Job: the cooling fan of an air-cooled router motor, driven by the motor's own shaft at 12,000 to 24,000 rpm. It draws air of up to 40 °C, with fine wood dust in it, from above and throws it outward to ducts in the corners of the housing.

Heights are from the fan's seat, a steel ring 34 mm across.
- Shaft: 16 mm, with two flats 13 mm apart, ending at +13.5 mm.
- Clamp: a 24 mm steel disc, recessed 2 mm over the shaft's end, pressed down by a screw with about 2,000 N. It must bear on the fan, not on the shaft.
- Air inlet: a fixed ring, 62.6 mm in the bore, its lower edge at +14 mm.
- Below: a fixed cover at -6 mm, 64 mm across. Dust must not be blown into the shaft gap at its centre.
- Around: 85 mm free diameter.

The rotor is balanced to G1, 0.4 g mm per kilogram, and the fan must return to its place after service. 2,000 a year.

A radial impeller suits air that comes in along the axis and leaves sideways. It is 76 mm across, which leaves 4.5 mm all round. Nine straight blades, 1.8 mm thick, stand on a 2 mm plate and brace it against the hub. They end at 12 mm, 2 mm under the inlet ring.

The rim moves at 2π x 400 x 0.038 = 96 m/s. A free ring at that speed would see 1,360 x 96² = 12.5 MPa. The blades add to that, but glass-filled nylon still has margin, and moulding makes them all at once. Blades and vanes have 1° of draft.

Nine vanes under the plate, 4.5 mm deep and near the rim, throw air outward and take the fan's pressure off the shaft gap. They clear the cover by 1.5 mm.

The fan weighs about 21 g, so 0.05 mm off centre would already cost 1 g mm. The lowest 4 mm of the bore therefore has no draft and presses on the shaft by 0.08 mm. The flats drive, but they let the fan on in two ways, half a turn apart. The press centres the bore, not the fan's weight: if moulding leaves the weight 0.05 mm off the bore, the wrong way round would shift the balance by 2 g mm. Fan and shaft therefore get matching paint marks when the rotor is balanced: one on the shaft's end, at the flat that has a blade in line with it, and one on that blade, just outside the disc. After service the fan goes back on with the two marks in line. The 12 mm hub keeps the disc 0.5 mm off the shaft's end.

CAD program (CadQuery, mm):

```python
"""Fan."""

import math
import cadquery as cq

FAN_SEAT, FAN_FLATS, FAN_PLAY, FAN_PRESS, FAN_LAND = 16, 13, 0.12, 0.08, 4  # pressed on a land that has no draft, driven by two flats
FAN_D, FAN_H, FAN_PLATE, FAN_HUB, BLADES, BLADE_T, BLADE_ROOT, BLADE_TIP = 76, 12, 2, 23, 9, 1.8, 10, 37
VANE_ROOT, VANE_H = 29, 4.5  # back vanes take the fan's pressure off the shaft gap and throw dust away from it
FLIP = cq.Plane(origin=(0, 0, 0), xDir=(1, 0, 0), normal=(0, 0, -1))
ROOT_R = 1  # fillet between blade and hub


def on_blade(i, x, y):
    """Point of blade i, given with the blade lying along x."""
    a = math.radians(i * 360 / BLADES)
    return x * math.cos(a) - y * math.sin(a), x * math.sin(a) + y * math.cos(a)


side = BLADE_T / 2
tip = BLADE_TIP - side
root_y = side + ROOT_R  # centre of the root fillet
root_x = math.sqrt((FAN_HUB / 2 + ROOT_R) ** 2 - root_y**2)
k = FAN_HUB / 2 / (FAN_HUB / 2 + ROOT_R)
hub_x, hub_y = k * root_x, k * root_y  # where the root fillet meets the hub

star = cq.Workplane("XY").moveTo(*on_blade(0, root_x, -side))
for i in range(BLADES):
    star = (
        star.lineTo(*on_blade(i, tip, -side))
        .tangentArcPoint(on_blade(i, tip, side), relative=False)
        .lineTo(*on_blade(i, root_x, side))
        .tangentArcPoint(on_blade(i, hub_x, hub_y), relative=False)
        .tangentArcPoint(on_blade(i + 1, hub_x, -hub_y), relative=False)
        .tangentArcPoint(on_blade(i + 1, root_x, -side), relative=False)
    )
blades = star.close().extrude(FAN_H, taper=1)

vanes = (
    cq.Workplane(FLIP)
    .polarArray((VANE_ROOT + BLADE_TIP) / 2, 180 / BLADES, 360, BLADES)
    .slot2D(BLADE_TIP - VANE_ROOT, BLADE_T)
    .extrude(VANE_H, taper=1)
)

bore = (
    cq.Sketch()
    .circle((FAN_SEAT - FAN_PRESS) / 2)
    .rect(FAN_FLATS + FAN_PLAY, FAN_SEAT, mode="i")  # fits two ways round: paint marks on blade 0 and the shaft show the right one
)
seat = cq.Workplane("XY", origin=(0, 0, FAN_LAND)).placeSketch(bore)

fan = (
    cq.Workplane("XY")
    .circle(FAN_D / 2)
    .extrude(FAN_PLATE, taper=1)
    .union(blades)
    .faces("|Z")
    .faces(">Z[1]")
    .edges()
    .filter(lambda edge: edge.Length() < FAN_D)  # blade and hub outline, not the rim
    .fillet(0.6)
    .union(vanes)
    .cut(seat.extrude(-FAN_LAND))
    .cut(seat.extrude(FAN_H, taper=-0.5))
)

result = fan
```
